- Ties two motors together from above in a small maze robot and carries its circuit boards. 400 needed a year.
- Datum: the top face, above the middle of the axle; the axle lies 22.85 below it.
- Motor end faces are 64.4 apart, each with a 22 pilot and M3 threads on a 31 square; only the upper two threads are free. Another part already fixes the motors' height.
- The motors are 42 square, with the edges of their end faces bevelled 1. Each lead outlet, 10 long and 3.5 wide, stands 1 above its motor.
- Board spacers: M3, at 25 either side and 36 ahead and behind. One may press down with 43 N.
- Motor leads rise 7.45 either side of the centre, and each ends in a plug 17.4 long and 5 thick that must pass through.
- A battery lead rises on the centreline, 24.8 ahead of the axle, with its plug already on. It must go in sideways.
- A sensor plug 29.9 wide stands upright on the centreline, 33 to 38 ahead of the axle, and reaches 0.5 above the top face. This part must leave it free.
- Indoor use.

This part closes the box over the motors, so a folded channel suits it: 1.2 sheet in 5052-H32, laser cut with every hole and bent twice. No machining follows, because the motors' height is already fixed and the 3.6 screw holes take up the difference.

The flanges reach 11.3 down from the top face. That leaves 2.15 of metal below the screw holes and ends 0.55 above the pilots, so they need no cut-outs.

The spacers stand beyond the 62 long middle of the web, on four rounded ears 8 wide at the tip that widen towards the root. A 43 N push acts 5 from the root, where the metal is about 12.7 wide: roughly 70 MPa, against a yield of 193.

Two ovals of 22 × 8 pass the motor plugs. The battery lead lies in an open notch 8 wide. I cut the same notch at the other end, so the frame fits either way round.

The part in CadQuery (millimetres):

```python
"""Upper frame, drawn upside down: its top face is z = 0 and the flanges point up. -y is ahead."""

import math
import cadquery as cq

TYRE_D = 51.3
AXLE_Z = TYRE_D / 2
MOTOR_PITCH = 31
FRONT_CAP_L = 8
STACK_L = 15
OUTLET_L = 3.5
SHEET_T, BEND_R, BEND_K = 1.2, 1.2, 0.38
FRAME_INSIDE = 64.4
DECK_Z = 48.5
PLATE_L = 114
PLATE_W = 64
PLATE_CORNER = 2
FLANGE_ROOT = 62  # with PLATE_W and UPPER_BLANK_W, sets the flanges' length at their edge
UPPER_BLANK_W = 85  # unfolded
POST_PITCH_X, POST_PITCH_Y = 50, 72
M3_CLEAR = 3.4
M3_WIDE = 3.6
EAR_W = 8
EAR_FLARE = 25  # degrees
DECK_L, DECK_WAIST, DECK_FILLET = 68, 62, 1.5  # upper frame: along its bends, and between its ears
MOTOR_OVAL = (22, 8)  # ways for the motors' leads and plugs
PACK_NOTCH_W, PACK_LEAD_Y = 8, 24.8  # the front pack's lead is laid into an open notch; the frame has one at each end
BEND_X = FRAME_INSIDE / 2 - BEND_R
BEND_ALLOWANCE = math.pi / 2 * (BEND_R + BEND_K * SHEET_T)
UPPER_FLANGE_H = UPPER_BLANK_W / 2 - BEND_X - BEND_ALLOWANCE + BEND_R + SHEET_T
UPPER_FLANGE_TOP = FLANGE_ROOT - (UPPER_BLANK_W - PLATE_W)
UPPER_HOLE_Z = DECK_Z - AXLE_Z - MOTOR_PITCH / 2
STACK_END = FRONT_CAP_L + STACK_L
OUTLET_X = FRAME_INSIDE / 2 - STACK_END - OUTLET_L / 2


def flanges(root, top, height, hole_z, hole_d):
    """Both flanges with their bends, root long at the end of the bend and top long at the edge."""
    spring = BEND_R + SHEET_T
    s = math.sqrt(0.5)
    pair = (
        cq.Workplane("XZ")
        .moveTo(BEND_X, 0)
        .threePointArc((BEND_X + spring * s, spring - spring * s), (BEND_X + spring, spring))
        .lineTo(BEND_X + spring, height)
        .lineTo(BEND_X + BEND_R, height)
        .lineTo(BEND_X + BEND_R, spring)
        .threePointArc((BEND_X + BEND_R * s, spring - BEND_R * s), (BEND_X, SHEET_T))
        .close()
        .extrude(PLATE_L / 2, both=True)
        .mirror("YZ", union=True)
    )
    outline = [
        (-root / 2, 0),
        (root / 2, 0),
        (root / 2, spring),
        (top / 2, height),
        (-top / 2, height),
        (-root / 2, spring),
    ]
    side = (
        cq.Workplane("YZ", origin=(-FRAME_INSIDE, 0, 0))
        .polyline(outline)
        .close()
        .extrude(2 * FRAME_INSIDE)
        .edges("|X and >Z")
        .fillet(PLATE_CORNER)
    )
    holes = (
        cq.Workplane("YZ", origin=(-FRAME_INSIDE, 0, 0))
        .pushPoints([(-MOTOR_PITCH / 2, hole_z), (MOTOR_PITCH / 2, hole_z)])
        .circle(hole_d / 2)
        .extrude(2 * FRAME_INSIDE)
    )
    return pair.intersect(side).cut(holes)


def deck():
    """The upper frame's web between its bends, with its four ears, two ovals and two notches."""
    x, y, r = POST_PITCH_X / 2, POST_PITCH_Y / 2, EAR_W / 2
    flare = math.radians(EAR_FLARE)
    shoulder = (x - r * math.cos(flare), y + r * math.sin(flare))  # the ear's inner side flares from here
    root = shoulder[0] - (shoulder[1] - DECK_WAIST / 2) * math.tan(flare)
    ears = (
        cq.Workplane("XY")
        .moveTo(*shoulder)
        .lineTo(root, DECK_WAIST / 2)
        .lineTo(BEND_X, DECK_WAIST / 2)
        .lineTo(BEND_X, DECK_L / 2)
        .lineTo(x + r, DECK_L / 2)
        .lineTo(x + r, y)
        .threePointArc((x, y + r), shoulder)
        .close()
        .extrude(SHEET_T)
        .mirror("YZ", union=True)
        .mirror("XZ", union=True)
    )
    notches = (
        cq.Workplane("XY")
        .rarray(1, DECK_WAIST, 1, 2)
        .slot2D(DECK_WAIST - 2 * PACK_LEAD_Y + PACK_NOTCH_W, PACK_NOTCH_W, 90)
        .extrude(SHEET_T)
    )
    holes = cq.Workplane("XY").rarray(POST_PITCH_X, POST_PITCH_Y, 2, 2).circle(M3_CLEAR / 2).extrude(SHEET_T)
    ovals = cq.Workplane("XY").rarray(2 * OUTLET_X, 1, 2, 1).slot2D(*MOTOR_OVAL, 90).extrude(SHEET_T)
    rounded = [(root, DECK_WAIST / 2), (x + r, DECK_L / 2), (PACK_NOTCH_W / 2, DECK_WAIST / 2)]
    return (
        cq.Workplane("XY")
        .box(2 * BEND_X, DECK_WAIST, SHEET_T, centered=(True, True, False))
        .union(ears)
        .cut(notches)
        .edges("|Z")
        .filter(lambda e: any(math.dist((abs(e.Center().x), abs(e.Center().y)), corner) < 0.01 for corner in rounded))
        .fillet(DECK_FILLET)
        .cut(holes)
        .cut(ovals)
    )


sides = flanges(DECK_L, UPPER_FLANGE_TOP, UPPER_FLANGE_H, UPPER_HOLE_Z, M3_WIDE)
result = deck().union(sides)
```
